- Links a solenoid's stem to the spray lever of a marking robot, and lets the stem travel on when the lever is blocked.
- Datum: the stem's axis, at the centre of a 4 mm cross pin that this part carries; z up.
- The lever's two tails lie on the pin, 23 mm over their outsides. They tilt and slide along y.
- The stem is 6 mm thick and comes from above. Its 12 mm shoulder is at z = 33.
- A spring, 12 mm across, stands on the stem's guide at z = 9.5 and pushes this part up against the shoulder. It should be 22 mm long as fitted; its force is 24 N, and 30 N at the end of its travel.
- Room: 46 mm across, 9 mm to the front and 17 to the rear, and down to z = -8.
- Paint and grit. 300 a year.

Spring and tails both have to fit inside, so I fold a U upside down over them. Its legs stand 24 mm apart, half a millimetre clear of the tails on each side. At 16 mm wide they also stop the clevis from turning on the round stem by more than about 4°, so the pin can't swing out from under the tails.

The bridge lies between spring and shoulder. With 1.5 mm sheet its underside is at z = 31.5, which leaves exactly the spring's 22 mm. A 6.3 mm hole lets the stem slide. Beside the hole 9.7 mm of width remains; 30 N at mid-span gives at most 53 MPa, easy for 304.

The legs end 4.5 mm below the pin with 4 mm corners. They are long for so narrow a gap, so the second fold needs a gooseneck punch. The 4.1 mm eyes are drilled in line afterwards, because a folding error would tilt the pin.

The model, in FreeCAD:

```python
"""Clevis. Its legs and the link pin close round the lever's tails, so that the pin can't turn from under them. The overtravel spring holds its bridge against the plunger's shoulder. Origin on the stem's axis, 1.5 above the pin's centre, so every z here is 1.5 less than in the brief."""

import FreeCAD as App
import Part
from FreeCAD import Vector

THIN_T = 1.5
LEVER_W = 23
PIN_D = 4
PIN_Z = 0.5
LEVER_EYE = 4.1
LINK_Z = PIN_Z - PIN_D / 2
GUIDE_Z = 6
GUIDE_FLANGE_T = 2
SPRING_L = 22
SPRING_Z = GUIDE_Z + GUIDE_FLANGE_T
CLEVIS_GAP, CLEVIS_W, CLEVIS_FOOT, CLEVIS_R, CLEVIS_HOLE = LEVER_W + 1, 16, 4.5, 4, 6.3
CLEVIS_TOP = SPRING_Z + SPRING_L + THIN_T
ALONG_X = Vector(1, 0, 0)


def rounded_block(width, bottom, top, radius):
    """Block as deep as the clevis, with its two top edges along y rounded."""
    block = Part.makeBox(width, CLEVIS_W, top - bottom, Vector(-width / 2, -CLEVIS_W / 2, bottom))
    edges = [e for e in block.Edges if e.CenterOfMass.z > top - 0.01 and abs(e.CenterOfMass.x) > width / 2 - 0.01]
    return block.makeFillet(radius, edges)


t = THIN_T
foot = LINK_Z - CLEVIS_FOOT

# The inside radius of both bends is t
clevis = rounded_block(CLEVIS_GAP + 2 * t, foot, CLEVIS_TOP, 2 * t)
clevis = clevis.cut(rounded_block(CLEVIS_GAP, foot - 1, CLEVIS_TOP - t, t))

foot_corners = [e for e in clevis.Edges if e.CenterOfMass.z < foot + 0.01 and abs(e.CenterOfMass.y) > CLEVIS_W / 2 - 0.01]
clevis = clevis.makeFillet(CLEVIS_R, foot_corners)

clevis = clevis.cut(Part.makeCylinder(CLEVIS_HOLE / 2, 2 * CLEVIS_TOP))
clevis = clevis.cut(Part.makeCylinder(LEVER_EYE / 2, 2 * CLEVIS_GAP, Vector(-CLEVIS_GAP, 0, LINK_Z), ALONG_X))

result = clevis
Part.show(result)
```
